A furnace door turns on two pins. The upper pin sits in a 6 mm hinge plate that is screwed on top of the case and comes off whenever the door is hung or removed. The case's top is only 1.5 mm sheet there, and this part gives the screws their hold from below.

- Screws: two M6 x 16 from above, 14 and 58 mm behind the case's front, on a line 15.5 mm inside the side wall's outer face.
- Load: the door weighs 180 N, with its centre about 297 mm from the pins, whose bearings are 561 mm apart. That pulls the upper pin sideways with 180 x 297 / 561 = 95 N, 40 mm in front of the case.
- Room under the sheet: from 1.5 to 80 mm behind the case's front; 12 mm from the screws' line toward the wall, 20 mm the other way.
- Nobody should have to hold a nut inside.
- 60 a year.

An M6 thread has a pitch of 1 mm, so the 1.5 mm sheet alone would give it one and a half turns. I put a steel bar under the sheet and tap the bar.

The thickness follows from the screw. Of its 16 mm, hinge plate and sheet take 7.5 mm. A bar of 8 mm uses the rest, with eight turns of thread, and the tip comes out by 0.5 mm.

The pin stands in front of both screws, so they work as a lever pair: the front one takes 95 x 98 / 44 = 212 N, the rear one 117 N. One bar under both shares this with the thin sheet along 69 mm, where two loose nuts would press on two spots.

At 20 mm wide it clears the bend at the side wall. It starts 3 mm behind the case's front, 1.5 mm clear of the front sheet.

It is sawn from S235 flat bar, drilled and tapped, then welded under the sheet so that it stays put when the hinge comes off. The threads are masked for powder coating.

CAD program (OpenSCAD, mm):

```openscad
// Hinge backing.

$fn = 96;

HINGE_END = 72;
HINGE_SCREW_YS = [14, 58];
BACKING_T = 8;
eps = 0.01;

difference() {
    translate([-10, 3, -BACKING_T])
        cube([20, HINGE_END - 3, BACKING_T]);
    for (y = HINGE_SCREW_YS)
        translate([0, y, -BACKING_T - eps])
            cylinder(d = 6, h = BACKING_T + 2 * eps);
}
```
